Design the shaft that carries a lever's angle into a sealed ride height sensor. Distances run from the inner face of the bush's flange.

Outward:
- bush, 6 mm bore, 0 to 8 mm;
- rubber lip seal for a 6 mm shaft, 8.3 to 12.3 mm, with a free lip bore of 5.6 mm; the shaft enters it inner end first;
- plastic lever hub, 5.9 mm bore, 13.6 to 19.1 mm, drawn on and held by an M3 screw that reaches 7.2 mm into the shaft.

Inward:
- shim, 0.5 mm, then a securing ring 0.7 mm thick for a 5 mm groove, with 0.1 mm of play;
- magnet carrier, starting at 2.8 mm, which must turn with the shaft; its magnet begins at 6.4 mm and its field must not be disturbed.

The link pulls with 30 N across the shaft, 30.7 mm outward. Salt water reaches the lever end. Yearly need: 100,000.

Salt at one end and a magnet at the other call for stainless steel 316, which resists the first and hardly affects the second. The blank is cold headed, then drilled, tapped and ground on journal and seal track.

The journal is 5.97 mm, 0.03 mm under the bush's bore. At the bush's outer edge the link's pull gives 30 x 22.7/21 = 32 MPa, so 6 mm is ample.

The inner end is a 3.4 mm square, 3.4 mm long, that keys the carrier without a press fit and stops 0.2 mm short of the magnet. The shoulder before it tapers to 5.17 mm, smaller than the seal's free lip, so the lip is led on and not folded back. The groove is 5 mm across and 0.75 mm wide. Its sharp edges would nick the lip on the way in, so a thin fitting sleeve covers them until they are past it.

The lever end is tapped M3 for 8.5 mm, deeper than the screw reaches. A straight knurl to grip the hub is rolled there as an operation on the plain journal drawn here.

CAD program (CadQuery, mm):

```python
"""Shaft, along z with its inner end up. The inner face of the bush's flange lies at z = 5.6."""

import cadquery as cq

BUSH_SEAT_Z = 4.6
BUSH_FLANGE_T = 1
SHIM_T = 0.5
END_PLAY = 0.1
SHAFT_D, SHAFT_PLAY, SHAFT_START, SHAFT_SHOULDER, SHAFT_END = 6, 0.03, -13.5, 8.4, 11.8
SQUARE = 3.4
GROOVE_D = 5
GROOVE_W = 0.75
SHAFT_CHAMFER, SHAFT_LEAD = 0.3, (0.4, 1)
HUB_SCREW_D = 3
HUB_TAP_L = 8.5
HUB_DRILL_D = 2.5
HUB_DRILL_L = 10
SHIM_Z = BUSH_SEAT_Z + BUSH_FLANGE_T
GROOVE_Z = SHIM_Z + SHIM_T + END_PLAY

shaft_r = (SHAFT_D - SHAFT_PLAY) / 2

shaft = (
    cq.Workplane("XZ")
    .moveTo(0, SHAFT_START)
    .lineTo(shaft_r - SHAFT_CHAMFER, SHAFT_START)
    .lineTo(shaft_r, SHAFT_START + SHAFT_CHAMFER)
    # lead-in for the seal's lip
    .lineTo(shaft_r, SHAFT_SHOULDER - SHAFT_LEAD[1])
    .lineTo(shaft_r - SHAFT_LEAD[0], SHAFT_SHOULDER)
    .lineTo(0, SHAFT_SHOULDER)
    .close()
    .revolve(360, (0, 0, 0), (0, 1, 0))
)
shaft = shaft.union(cq.Workplane("XY").rect(SQUARE, SQUARE).extrude(SHAFT_END))

groove = (
    cq.Workplane("XY", origin=(0, 0, GROOVE_Z))
    .circle(SHAFT_D)
    .circle(GROOVE_D / 2)
    .extrude(GROOVE_W)
)
hub_end = cq.Workplane("XY", origin=(0, 0, SHAFT_START))
shaft = (
    shaft.cut(groove)
    .cut(hub_end.circle(HUB_SCREW_D / 2).extrude(HUB_TAP_L))
    .cut(hub_end.circle(HUB_DRILL_D / 2).extrude(HUB_DRILL_L))
)

result = shaft
```
